Design the sliding jaw of a bench vise. Datum: screw axis, and the plane where the jaws meet; x runs outward to the handle.

- Guide tube: 44.06 mm diameter, held from x = 3.5 to 50.
- Two dowels at x = 37, both pressed in from below: 10 m6, 13 to 33 mm above the axis; 12 m6, 13 to 29 mm below.
- Screw: 19.7 mm journal; 28 mm shoulder pushing on a 28 x 20 x 2 washer seated at x = 56.5.
- Retaining collar: 52 mm, on a face at x = 62.5; three M4 x 8 screws on a 39 mm circle, at top and sides.
- Gripping plate: 127 wide, 87 to 107 mm up, back at x = 9.5; M6 screws 97 mm up at ±35 mm, reaching 9 mm in.
- Pipe grip: 20 wide, 36 to 78.5 mm up, back at x = 16; M5 screw 45 mm up, reaching 8.5 mm in.
- Grip 29.4 kN, 97 mm up.
- The handle sweeps beyond x = 71.
- 20,000 a year, painted workshop use.

The grip acts 97 mm above the screw, so this is a bent lever with many seats on it. Sand-cast EN-GJS-700-2 ductile iron gives the shape and yields at 420 MPa. The casting parts on its middle plane with 1.2 degrees of draft, and carries 2.5 mm of stock on the hub's faces.

The neck is 42 mm wide and about 34 mm deep at 43 mm up. There it sees 29.4 kN x 54 mm = 1,590 N m, or about 235 MPa with the pipe grip's screw hole counted. Above, it flares on a 42 mm radius into a horn 125 mm wide that backs the gripping plate.

The 44 mm socket is 46.5 mm long and grips the tube with 0.06 mm of interference. The upper dowel's hole is in line with the larger lower one, so both pins go in from below. The pocket for the pipe grip has 0.2 mm of play at each end and relieved corners. Tapped holes for plate and pipe grip stop at 12 mm, to keep iron behind them.

The model, in FreeCAD:

```python
"""Moving jaw."""

import math
import FreeCAD as App
import Part
from FreeCAD import Vector

DRAFT = 1.2  # degrees; the casting parts at y = 0
LEAN = math.tan(math.radians(DRAFT))
STOCK = 2.5  # on cast faces that are machined
BLEND, EDGE = 4, 2  # inside and outside radii of the castings
JAW_W, JAW_TOP, INSERT_T, INSERT_H = 127, 107, 9.5, 20
INSERT_SCREWS = (-35, 35)
INSERT_Z = JAW_TOP - INSERT_H / 2
LEDGE_X, LEDGE_Z, LIP_Z, THROAT_Z = 4, JAW_TOP - INSERT_H, 82, 74
HORN_W, HORN_Z, HORN_TOP = 125, 81.5, 105.5
NECK_W, NECK_X, NECK_ROUND, FLARE_R = 42, 17, 10, 42
JAW_BACK = ((17, 104.5), (24, 102.5), (30.5, 97), (36, 87), (41, 74), (46, 59), (51.5, 43), (57.5, 24), (62, 5))
BOSS_W, BOSS_Z, BOSS_BACK, JAW_BOSS_X = 30, 52, (14, 62), 10.5
PIPE_W = 20
PIPE_Z0 = 36
PIPE_Z = 67
PIPE_VEE_H = 23
POCKET_X, POCKET_R, POCKET_PLAY = 16, 3, 0.2  # the pocket's ends take a pipe's torque
POCKET_W, POCKET_Z0, POCKET_Z1 = PIPE_W + 2 * POCKET_PLAY, PIPE_Z0 - POCKET_PLAY, PIPE_Z + PIPE_VEE_H / 2 + POCKET_PLAY
PIPE_SCREW_Z = 45
SEAT_HOLE_L, SEAT_THREAD_L = 12, 10.5  # tapped holes behind inserts and pipe jaws
BARREL_R = 31
HUB_R, HUB_X, NOSE_START, NOSE_R, NOSE_X = BARREL_R, 3.5, 22, 26, 62.5
SOCKET_D, SOCKET_X, THRUST_D, THRUST_X, JOURNAL_D = 44, 50, 29, 56.5, 20
DOWEL_X = 37
DOWEL_Z = 13
UPPER_D = 10
UPPER_L = 20
LOWER_D = 12
DOWEL_TIGHT, REAM_STOCK, DOWEL_END = 0.02, 0.3, DOWEL_Z + UPPER_L + 1  # m6 pins in P7 holes
COLLAR_PCD = 39
COLLAR_SCREWS = [(0, COLLAR_PCD / 2), (COLLAR_PCD / 2, 0), (-COLLAR_PCD / 2, 0)]
COLLAR_HOLE_L, COLLAR_THREAD_L = 9, 7

X, Y, Z = Vector(1, 0, 0), Vector(0, 1, 0), Vector(0, 0, 1)


def line(start, end):
    return Part.LineSegment(start, end).toShape()


def arc(start, middle, end):
    return Part.Arc(start, middle, end).toShape()


def tangent_arc(start, tangent, end):
    """Arc to end that leaves start along a unit tangent."""
    chord = end - start
    normal = chord - tangent * chord.dot(tangent)
    normal.normalize()
    radius = chord.dot(chord) / (2 * chord.dot(normal))
    centre = start + normal * radius
    outward = (start + end) * 0.5 - centre
    outward.normalize()
    return arc(start, centre + outward * radius, end)


def halfway(edge):
    """Parameter at the middle of an edge's length."""
    return edge.getParameterByLength(edge.Length / 2)


def with_mirror(half):
    """Joins a half to its mirror image across y = 0."""
    return half.fuse(half.mirror(Vector(0, 0, 0), Y))


def drilled(d, depth, spots, direction, thread, point=140):
    """Blind holes that end in the drill's point; thread is (size, length)."""
    size, length = thread
    tip = d / 2 / math.tan(math.radians(point / 2))
    profile = [(0, 0), (size / 2, 0), (size / 2, length), (d / 2, length), (d / 2, depth), (0, depth + tip), (0, 0)]
    outline = Part.makePolygon([Vector(r, 0, z) for r, z in profile])
    drill = Part.Face(outline).revolve(Vector(0, 0, 0), Z, 360)
    holes = []
    for spot in spots:
        hole = drill.copy()
        hole.Placement = App.Placement(spot, App.Rotation(Z, direction))
        holes.append(hole)
    return Part.makeCompound(holes)


def blend(body, feature, radius):
    """Joins a feature to a casting and rounds the seam between them."""
    skins = [part.Shells[0] for part in (body, feature)]

    def on_seam(edge):
        middle = Part.Vertex(edge.valueAt(halfway(edge)))
        return all(middle.distToShape(skin)[0] < 0.01 for skin in skins)

    joined = body.fuse(feature)
    return joined.makeFillet(radius, [edge for edge in joined.Edges if on_seam(edge)])


def neck(outline):
    """The jaw's upright: it flares from the neck's width into the horn that backs the insert."""
    wide = HORN_W / 2 + 12

    def section(y):
        s = y * LEAN
        back = [Vector(LEDGE_X + s, y, HORN_TOP - s)] + [Vector(x - s, y, z - s) for x, z in outline]
        curve = Part.BSplineCurve()
        curve.interpolate(back)
        straight = Part.makePolygon([
            back[-1],
            Vector(NECK_X + s, y, 0),
            Vector(NECK_X + s, y, THROAT_Z + s),
            Vector(LEDGE_X + s, y, LIP_Z + s),
            back[0],
        ])
        return Part.Wire([curve.toShape()] + straight.Edges)

    side, corner_z = NECK_W / 2, HORN_Z - 1.5
    rise = math.atan2(HORN_Z + 0.5 - corner_z, wide - side)
    t = FLARE_R * math.tan((math.pi / 2 - rise) / 2)
    flare_start = Vector(0, side, corner_z - t)
    flare_end = Vector(0, side + t * math.cos(rise), corner_z + t * math.sin(rise))
    straight = Part.makePolygon([
        flare_end,
        Vector(0, wide, HORN_Z + 0.5),
        Vector(0, wide, JAW_TOP),
        Vector(0, 0, JAW_TOP),
        Vector(0, 0, 6),
        Vector(0, side, 6),
        flare_start,
    ])
    front = Part.Face(Part.Wire([tangent_arc(flare_start, Z, flare_end)] + straight.Edges)).extrude(X * 100)
    part = Part.makeLoft([section(0), section(wide + 1)], True, True).common(front)

    for radius, x0, x1 in (NECK_ROUND, 30, 70), (EDGE, 0, 20):

        def on_flank(edge):
            middle = halfway(edge)
            p = edge.valueAt(middle)
            inside = x0 < p.x < x1 and side - 1 < p.y < wide - 1 and 10 < p.z < LIP_Z + 1
            return inside and abs(edge.tangentAt(middle).x) < 0.9

        part = part.makeFillet(radius, [edge for edge in part.Edges if on_flank(edge)])

    def on_end(edge):
        p = edge.valueAt(halfway(edge))
        return p.y > HORN_W / 2 - 0.01 and p.x > INSERT_T

    beyond = Part.makeBox(400, 50, 400, Vector(-200, HORN_W / 2, -200))
    part = part.cut(beyond)
    return with_mirror(part.makeFillet(1, [edge for edge in part.Edges if on_end(edge)]))


def boss(x):
    """The block that carries a pipe jaw, its face at x."""
    back_x, back_z = BOSS_BACK
    slope = math.atan2(back_x - x, back_z - BOSS_Z)

    def section(y):
        s = abs(y) * LEAN
        drop = s * math.tan(slope / 2)
        points = [
            (x + s, 10),
            (NECK_X + 5, 10),
            (NECK_X + 5, LIP_Z),
            (back_x + s, LIP_Z),
            (back_x + s, back_z - drop),
            (x + s, BOSS_Z - drop),
        ]
        return [Vector(px, y, pz) for px, pz in points]

    root, end = section(0), section(-BOSS_W / 2)
    sides = [[root[i - 1], root[i], end[i], end[i - 1]] for i in range(len(root))]
    faces = [Part.Face(Part.makePolygon(points + points[:1])) for points in [root, end, *sides]]
    return with_mirror(Part.makeSolid(Part.makeShell(faces)))


def cut_jaw_seats(jaw):
    """Ledge for the insert and pocket for the pipe jaw, with their tapped holes."""
    ledge = Part.makeBox(INSERT_T, JAW_W, 2 * INSERT_H, Vector(0, -JAW_W / 2, LEDGE_Z))
    w, h, r = POCKET_W / 2, (POCKET_Z1 - POCKET_Z0) / 2, POCKET_R

    def at(y, z):
        return Vector(POCKET_X, y, (POCKET_Z0 + POCKET_Z1) / 2 + z)

    outline = Part.Wire([
        line(at(w, -h), at(w, h)),
        arc(at(w, h), at(w - r, h + r), at(w - 2 * r, h)),  # corner reliefs
        line(at(w - 2 * r, h), at(2 * r - w, h)),
        arc(at(2 * r - w, h), at(r - w, h + r), at(-w, h)),
        line(at(-w, h), at(-w, -h)),
        arc(at(-w, -h), at(r - w, -h - r), at(2 * r - w, -h)),
        line(at(2 * r - w, -h), at(w - 2 * r, -h)),
        arc(at(w - 2 * r, -h), at(w - r, -h - r), at(w, -h)),
    ])
    pocket = Part.Face(outline).extrude(X * -POCKET_X)
    insert_spots = [Vector(INSERT_T, y, INSERT_Z) for y in INSERT_SCREWS]
    pipe_spots = [Vector(POCKET_X, 0, PIPE_SCREW_Z)]
    return (
        jaw.cut(ledge)
        .cut(pocket)
        .cut(drilled(5, SEAT_HOLE_L, insert_spots, X, thread=(6, SEAT_THREAD_L)))
        .cut(drilled(4.2, SEAT_HOLE_L, pipe_spots, X, thread=(5, SEAT_THREAD_L)))
    )


def jaw_casting():
    """The moving jaw's cast shape, still solid and overlong at both ends; its nose points to +x.

    The real casting ends STOCK outside the hub's finished faces.
    """
    start = HUB_X - STOCK - 0.5
    points = [
        Vector(start, 0, 0),
        Vector(start, 0, HUB_R - 5.5),
        Vector(start + 5.5, 0, HUB_R),
        Vector(NOSE_START, 0, HUB_R),
        Vector(NOSE_X + 8, 0, NOSE_R - 2),
        Vector(NOSE_X + 8, 0, 0),
    ]
    outline = Part.Wire([
        line(points[0], points[1]),
        tangent_arc(points[1], Z, points[2]),
        line(points[2], points[3]),
        tangent_arc(points[3], X, points[4]),
        line(points[4], points[5]),
        line(points[5], points[0]),
    ])
    jaw = Part.Face(outline).revolve(Vector(0, 0, 0), X, 360)
    jaw = blend(jaw, neck(JAW_BACK), BLEND)
    return blend(jaw, boss(JAW_BOSS_X), EDGE)


def make_moving_jaw():
    faced = Part.makeBox(NOSE_X - HUB_X, 400, 400, Vector(HUB_X, -200, -200))
    jaw = cut_jaw_seats(jaw_casting().common(faced))
    upper = drilled(
        UPPER_D - REAM_STOCK,
        DOWEL_END + 1,
        [Vector(DOWEL_X, 0, 0)],
        Z,
        thread=(UPPER_D - DOWEL_TIGHT, DOWEL_END),
    )
    lower = Part.makeCylinder((LOWER_D - DOWEL_TIGHT) / 2, HUB_R, Vector(DOWEL_X, 0, 0), -Z)
    collar_spots = [Vector(NOSE_X, y, z) for y, z in COLLAR_SCREWS]
    return (
        jaw.cut(Part.makeCylinder(SOCKET_D / 2, SOCKET_X, Vector(0, 0, 0), X))
        .cut(Part.makeCylinder(JOURNAL_D / 2, NOSE_X, Vector(0, 0, 0), X))
        .cut(Part.makeCylinder(THRUST_D / 2, NOSE_X - THRUST_X, Vector(NOSE_X, 0, 0), -X))
        .cut(drilled(3.3, COLLAR_HOLE_L, collar_spots, -X, thread=(4, COLLAR_THREAD_L)))
        .cut(upper)
        .cut(lower)
        .removeSplitter()
    )


result = make_moving_jaw()
Part.show(result)
```
